- Right-hand support of a slide-in vehicle battery; it also holds the fuses.
- Datum: sideways from the centre line, back from the inner end of the battery's case, up from the base plate.
- Battery: case 220 wide, 166 long, 146 high, 13 kg, underside at 28. A narrower nose with the plug reaches 40 further in. It slides out backward.
- An M6 screw holds its ear: 126 sideways, 47 up. The ear's front face is 156 back.
- Base plate threads: M5, 78 sideways, 12 and 138 back.
- Fuse block: cap 84 x 30, centred 61 back and 124 up, M4 screws 54 to either side.
- Main fuse: cap 44 x 14, centred 54 back and 163 up, M4 screws 34 to either side.
- Both are wired from outside the bay. With the battery out, every fuse must be changeable from inside it.
- 150 a year, indoors.

One bent sheet can be shelf, side guide and fuse panel at once. I use 3 mm mild steel, laser-cut, bent four times and zinc plated.

From the base plate the section goes up a leg, out along a ledge at 28 mm and up a wall. The ledge carries half the battery, 64 N. The wall stands 111 mm from the centre line and leaves the battery 1 mm of play. The foot turns inward under the battery, so its two screws are fitted before the pack goes in.

The wall rises to 179 mm, enough to back the main fuse. Two windows, each 1 mm larger all round than its cap, let the fuses look into the bay. Their M4 screws go into threads in the sheet, about four turns, which is enough for such light units.

At the rear a 24 mm high tab bends outward and holds a pressed-in M6 nut for the battery's ear.

The part in CadQuery (millimetres):

```python
"""Fuse cheek, drawn where it stands in the vehicle: on the -x side of the centre line,
with the inner end of the battery's case at y = 252 and the top of the base plate at z = 33."""

import cadquery as cq


def both(x, y):
    """A place and its mirror image in x."""
    return [(x, y), (-x, y)]


CLEAR = {3: 3.4, 4: 4.5, 5: 5.5, 6: 6.6, 8: 9, 10: 11, 12: 13.5}
CLINCH = {4: (5.4, 7.9, 2), 6: (8.7, 11, 4)}  # self-clinching nuts: hole, body, height
GROUND_CLEARANCE = 25
PLATE = 8
FLOOR = GROUND_CLEARANCE + PLATE
BATTERY = (220, 166, 146)
BATTERY_Z = 61
BATTERY_EAR, BATTERY_SCREW = (24, 3, 24), (126, 80)  # the screw's x and z
CHEEK_X, CHEEK_Y, CHEEK_T, CHEEK_TOPS = BATTERY[0] / 2 + 1, (252, 402), 3, (98, 212)
CHEEK_LEG, CHEEK_FOOT, CHEEK_TAB = 90, 70, 136
CHEEK_SCREWS = [(78, y) for y in (264, 390)]
EAR_Y = CHEEK_Y[1] + 2 * CHEEK_T
BUS_AT = (313, 157)
BUS_SCREW = 54
BUS_FUSES = (84, 30)
FUSE_AT = (306, 196)
FUSE_SCREW = 34
FUSE_CAP = (44, 14)


def shifted(points, by):
    return [(x + by[0], y + by[1]) for x, y in points]


FUSE_SCREWS = shifted(both(BUS_SCREW, 0), BUS_AT) + shifted(both(FUSE_SCREW, 0), FUSE_AT)


def openings(windows, radius):
    """A sketch of rounded openings, each given as x, y, wide, long."""
    sketch = cq.Sketch()
    for x, y, wide, long in windows:
        sketch = sketch.push([(x, y)]).rect(wide, long).reset()
    return sketch.vertices().fillet(radius).reset()


def outline(corners):
    """A sketch through corners (x, y) or (x, y, radius)."""
    points = [c[:2] for c in corners]
    sketch = cq.Sketch().polygon(points + points[:1])
    for x, y, radius in (c for c in corners if len(c) > 2):
        sketch = sketch.vertices(cq.selectors.NearestToPointSelector((x, y, 0))).fillet(radius).reset()
    return sketch


def cheek(top):
    """A foot, a ledge on which the battery slides, a wall beside it, and a tab for its ear"""
    (front, rear), mid, (x, z) = CHEEK_Y, CHEEK_T / 2, BATTERY_SCREW
    inner, outer = CHEEK_T, 2 * CHEEK_T  # the radii of each bend
    wall = CHEEK_X + CHEEK_T
    section = outline([
        (CHEEK_FOOT, FLOOR),
        (CHEEK_LEG + mid, FLOOR, outer),
        (CHEEK_LEG + mid, BATTERY_Z - CHEEK_T, inner),
        (wall, BATTERY_Z - CHEEK_T, outer),
        (wall, top),
        (CHEEK_X, top),
        (CHEEK_X, BATTERY_Z, inner),
        (CHEEK_LEG - mid, BATTERY_Z, outer),
        (CHEEK_LEG - mid, FLOOR + CHEEK_T, inner),
        (CHEEK_FOOT, FLOOR + CHEEK_T),
    ])
    tab = outline([
        (CHEEK_X, rear - CHEEK_T),
        (CHEEK_X, EAR_Y, outer),
        (CHEEK_TAB, EAR_Y),
        (CHEEK_TAB, EAR_Y - CHEEK_T),
        (wall, EAR_Y - CHEEK_T, inner),
        (wall, rear - CHEEK_T),
    ])
    screws = cq.Workplane("XY", origin=(0, 0, FLOOR)).pushPoints(CHEEK_SCREWS).circle(CLEAR[5] / 2).extrude(CHEEK_T)
    nut = cq.Workplane("XZ", origin=(x, EAR_Y, z)).circle(CLINCH[6][0] / 2).extrude(CHEEK_T)
    return (
        cq.Workplane("XZ", origin=(0, rear, 0))
        .placeSketch(section)
        .extrude(rear - front)
        .union(
            cq.Workplane("XY", origin=(0, 0, z - BATTERY_EAR[2] / 2))
            .placeSketch(tab)
            .extrude(BATTERY_EAR[2])
        )
        .cut(screws)
        .cut(nut)
    )


def make_fuse_cheek():
    """The right cheek: with the battery out, every fuse is changed through its two windows"""
    side = cq.Workplane("YZ", origin=(CHEEK_X, 0, 0))
    windows = openings(
        [(*at, wide + 2, high + 2) for at, (wide, high) in ((BUS_AT, BUS_FUSES), (FUSE_AT, FUSE_CAP))], 2
    )
    return (
        cheek(CHEEK_TOPS[1])
        .cut(side.placeSketch(windows).extrude(CHEEK_T))
        .cut(side.pushPoints(FUSE_SCREWS).circle(4 / 2).extrude(CHEEK_T))
        .mirror("YZ")
    )


result = make_fuse_cheek()
```
